At the stern of a tracked robot a balance bar swings 6.5° each way. This hub grips the bar's middle and forms its pivot.

Datum: where the bar's axis crosses the swing axis; distances go up the swing axis.
- Bar: 20 mm diameter, slid in from the side after the hub is mounted. In its middle it has a flat 8 mm long and 1 mm deep, facing down.
- Bracket: starts at 15 mm, with a 27 mm opening.
- Two bearings 15 x 32 x 13 in it, inner rings at 18 to 31 and 40 to 53 mm, a spacer between. A washer with an M6 screw closes the stack at the top.
- The M6 screw is tightened on the bench, before the bracket goes into the hull. In there, tools reach the hub only from below.

Both rods together can push the bar with 2,930 N, square to the swing axis. The bar must neither slide nor turn in the hub. 60 a year, inside the hull.

A head for the bar and a stud for the bearings, turned in one piece from C45, avoid a joint at the most heavily bent place. The load acts 24.5 mm below the middle of the first bearing, so the stud sees 2,930 x 24.5 = 72 N m. At 15 mm diameter that is 217 MPa: high, but within what C45 bears.

To keep this lever short, the head ends at 13 mm, 2 mm under the bracket. A 20 mm step passes through the opening and presses on the first inner ring only. The stud ends 0.3 mm below the top ring, so that the M6 screw clamps the rings.

The head is 28 mm across, cross-bored 20.1 mm so that the bar slides in by hand, with about 4 mm of wall on each side. Underneath, an 11 mm boss lengthens the M5 thread to about 7 mm. A set screw there bears on the bar's flat and stops both sliding and turning.

CAD program (FreeCAD, mm):

```python
"""Bar hub. The bar passes along x, and the set screw comes from below; the stud turns in the bracket's two bearings."""

import math
import FreeCAD as App
import Part
from FreeCAD import Vector

PITCH = {3: 0.5, 4: 0.7, 5: 0.8, 6: 1, 10: 1.5}
EDGE = 0.5  # lead-in chamfers
SLIP = 0.02  # off a shaft that is pushed into its bore by hand
ROLLER_BEARING = (15, 32, 13)  # 3002-2RS
WHEEL_SEAT = 19
AXLE_D = 15
SPACER_D = 20
END_THREAD = 15  # depth of the M6 thread in the stud's end
DRAW = 0.3  # a shaft ends this short of what its screw clamps
FRAME_HUB_T = 20
BAR_D = 20
HUB_D, HUB_BORE, HUB_BELOW, HUB_ABOVE, HUB_SEAT, HUB_BOSS = 28, BAR_D + 0.1, 13, 13, 18, (11, 17)
WHEEL_SPACER = WHEEL_SEAT - FRAME_HUB_T / 2
HUB_TOP = HUB_SEAT + 2 * ROLLER_BEARING[2] + WHEEL_SPACER  # two bearings, with a wheel's spacer between them
AXIS_Z = Vector(0, 0, 1)


def tan(degrees):
    return math.tan(math.radians(degrees))


def turned(profile):
    """The half section of a turned piece, from (radius, z) corners."""
    points = [Vector(x, 0, z) for x, z in profile]
    return Part.Face(Part.makePolygon(points + points[:1]))


def tapped(d, depth):
    """A blind tapped hole down from z = 0, with the drill's run-on and point."""
    core, bottom = (d - PITCH[d]) / 2, -depth - 3 * PITCH[d]
    half = turned([(0, 0), (d / 2, 0), (d / 2, -depth), (core, -depth), (core, bottom), (0, bottom - core * tan(20))])
    return half.revolve(Vector(0, 0, 0), AXIS_Z, 360)


r, stud, end, boss, foot = HUB_D / 2, (AXLE_D - SLIP) / 2, HUB_TOP - DRAW, HUB_BOSS[0] / 2, -HUB_BOSS[1]
half = turned([(0, foot), (boss - EDGE, foot), (boss, foot + EDGE), (boss, -HUB_BELOW), (r - 2, -HUB_BELOW), (r, 2 - HUB_BELOW), (r, HUB_ABOVE),
               (SPACER_D / 2, HUB_ABOVE), (SPACER_D / 2, HUB_SEAT), (stud, HUB_SEAT), (stud, end - EDGE), (stud - EDGE, end), (0, end)])
hub = half.revolve(Vector(0, 0, 0), AXIS_Z, 360)
hub = hub.cut(Part.makeCylinder(HUB_BORE / 2, HUB_D + 2, Vector(-r - 1, 0, 0), Vector(1, 0, 0)))
hub = hub.cut(Part.makeCylinder(2.5, -foot, Vector(0, 0, foot)))
hub = hub.cut(tapped(6, END_THREAD).translated(Vector(0, 0, end)))

result = hub.removeSplitter()
Part.show(result)
```
